Hoses on a robot's forearm need something to be tied to beside the elbow. Design a straight rail for them.

It rests on the top edge of an 8 mm steel plate bracket and is joined to it for good. The edge has two level lands: the first is 40 mm long, then comes a 70 mm gap, then a second land of 34 mm. Take the front edge of the first land as datum. Hose ties sit 350, 110 and 40 mm ahead of it and 65 mm behind it. Leave at least 30 mm beyond the front tie, and at least 200 mm free behind the second land for customers' own hoses.

The hoses are 12 and 20 mm in diameter and must not chafe. A snagged hose can pull with 200 N at any tie. Indoors, dusty; 1,000 a year.

Hoses chafe on corners, so the rail is round: mild steel tube, 25 mm across with a 2.5 mm wall, sawn to 786 mm. S235 welds readily to the plate bracket. Before welding, both ends must be deburred inside and out, as the hose at the front tie runs on past the sawn edge and would chafe there. After painting, a ribbed plug for 25 x 2.5 tube closes each end and covers its edge.

The front tie is the hard case. A pull of 200 N, 350 mm ahead of the first land, makes 70 N m; on a section modulus of 906 mm³ that is 77 MPa, well below the steel's yield.

The tube runs 390 mm ahead of the datum, 40 mm past the front tie. It also reaches 252 mm behind the second land, which covers the length asked for customers' hoses. There are no holes, as cable ties go round the tube and can be moved along it.

The model, in CadQuery:

```python
"""Support rod, drawn along z from its rear end; the front edge of the first land lies at z = 396."""

import cadquery as cq

SUPPORT_ROD, SUPPORT_FROM, SUPPORT_TO = (25, 2.5), -826, -40  # diameter and wall; rear and front end, from the elbow axis, which is 430 ahead of the first land's front edge

size = SUPPORT_ROD
length = SUPPORT_TO - SUPPORT_FROM

result = (
    cq.Workplane("XY")
    .circle(size[0] / 2)
    .circle(size[0] / 2 - size[1])
    .extrude(length)
)
```
